Water spilled on top of a laboratory instrument must not run through the seam between its middle cover and either end panel, because a mains switch lies below one of them. The cover's ledge is 132 mm long and 7.7 mm deep, and the end panel's underside lies 1.4 mm above it. One panel, whose underside is parallel to the ledge, is lowered onto its seal; the other slides over its seal from the end, and its 1 degree of draft narrows the gap to 1.27 mm at the ledge's outer edge. Both come off again for service. We need 1,200 seals a year, able to stand 70% ethanol.

A seal that must close a fixed gap of 1.4 mm or a little less between two mouldings needs to yield easily, or it would lift the panel. Closed-cell silicone sponge, 2 mm thick, is squeezed by (2 - 1.4)/2 = 30%, and under the sliding panel's draft by at most (2 - 1.27)/2 = 36.5%, which so soft a sponge still takes easily. That leaves some squeeze if the gap comes out a few tenths larger.

The strip is 6 mm wide, which leaves 1.7 mm of the ledge for placing it, and it runs the full 132 mm. An adhesive back holds it on the cover while a panel comes down or slides over it, and when the panel is removed.

A plain rectangle cut on a steel-rule die needs no mould and wastes little sheet.

The part in OpenSCAD (millimetres):

```openscad
// Seam gasket.

$fn = 96;

spine_w = 66;
seam_gasket = [6, 2 * spine_w, 2];

translate([-seam_gasket[0] / 2, -seam_gasket[1] / 2, 0])
    cube(seam_gasket);
```
